Two beams grip a transformer core's top yoke; this is the rear one. x runs from the middle limb, y outward from the yoke's pad, z up from the coils' end blocks.
- Pad: 820 mm long, z 7 to 107.
- M16 cross rods: x ±450, z 70, clear of the core.
- End blocks: 75 mm either side of the limbs at x 0 and ±330, y 0 to 54.
- M12 tie rods: x ±165, y 35, 30 kN each. Each pulls on a bar 220 x 50 x 40 mm that lies on the clamp over two blocks.
- Tap-lead supports, M10, low down: x 0 and ±330, y 35.
- At z 140: M10 supports at x -370, -230 and ±110, y 25; M12 braces at x ±450, y 35.
- Lifting ears on the core side from x ±420, with eyes at ±570. Four ears on two clamps lift about 840 kg.
- In oil; 300 a year.

The clamp needs a flat back for the yoke, a ledge over the coils and another for the fittings above. A steel channel has all three, so I saw one from S235 section and drill it in a jig. Its flanges point away from the core, where bolts can be reached.

The web is 140 mm high, the distance from the end blocks to the upper fittings. Flanges 60 mm wide carry the 50 mm bars. At 5 mm thick they would bend under 30 kN, but each bar stands directly over its blocks, so the flange is only squeezed.

In the lift the channel is a beam. Each ear takes 2.1 kN, 405 mm outside the tie rod. With the rod's hole taken off, the section modulus is about 45,000 mm³, which gives 19 MPa.

The length of 980 mm leaves 40 mm beyond the cross rods and 70 mm of lap for each ear. The lower flange has five holes, the upper six and the web two.

The part in OpenSCAD (millimetres):

```openscad
// Upper rear clamp. Here z = 0 is the middle of the web's height, 70 above the end blocks.

$fn = 96;
eps = 0.01;

SIDES = [-1, 1];
CLEAR = [[4, 4.5], [5, 5.5], [6, 6.6], [8, 9], [10, 11], [12, 13.5], [16, 18], [20, 21]];
LIMB_PITCH = 330;
LIMB_XS = [for (k = [-1:1]) k * LIMB_PITCH];
CLAMP_L = 980;
CLAMP_H = 140;
CLAMP_W = 60;
CLAMP_T = 5;
CLAMP_ROD_X = 450;
GAUGE = 35;
NEAR_GAUGE = 25;
TOP_BRACE_X = 450;
FUSE_X = -300;
BEARER_XS = [for (s = SIDES) FUSE_X + s * 70];
RAIL_LEG_X = 110;

// A channel with its back on the y axis and its flanges toward +x.
module channel(w, h, t) {
    polygon([
        [0, -h / 2], [w, -h / 2], [w, t - h / 2], [t, t - h / 2],
        [t, h / 2 - t], [w, h / 2 - t], [w, h / 2], [0, h / 2]
    ]);
}

// A cutter for a bolt's clearance hole, reaching depth to both sides of the xy plane.
module drill(x, y, bolt, depth) {
    translate([x, y, 0])
        cylinder(d = lookup(bolt, CLEAR), h = 2 * (depth + eps), center = true);
}

// Channel along x with its flanges toward +y; inner (at -z, toward the coils) and outer flange have holes [x, y, bolt].
module core_clamp(inner, outer) {
    difference() {
        rotate([90, 0, 90])
            linear_extrude(height = CLAMP_L, center = true)
                channel(CLAMP_W, CLAMP_H, CLAMP_T);

        rotate([90, 0, 0])
            for (s = SIDES)
                drill(s * CLAMP_ROD_X, 0, 16, CLAMP_T);

        translate([0, 0, -CLAMP_H / 2]) {
            for (hole = inner)
                drill(hole[0], hole[1], hole[2], CLAMP_T);
            for (s = SIDES)
                drill(s * LIMB_PITCH / 2, GAUGE, 12, CLAMP_T);
        }

        translate([0, 0, CLAMP_H / 2])
            for (hole = outer)
                drill(hole[0], hole[1], hole[2], CLAMP_T);
    }
}

outer = concat(
    [for (x = concat(BEARER_XS, [-RAIL_LEG_X, RAIL_LEG_X])) [x, NEAR_GAUGE, 10]],
    [for (s = SIDES) [s * TOP_BRACE_X, GAUGE, 12]]
);

core_clamp([for (x = LIMB_XS) [x, GAUGE, 10]], outer);
```
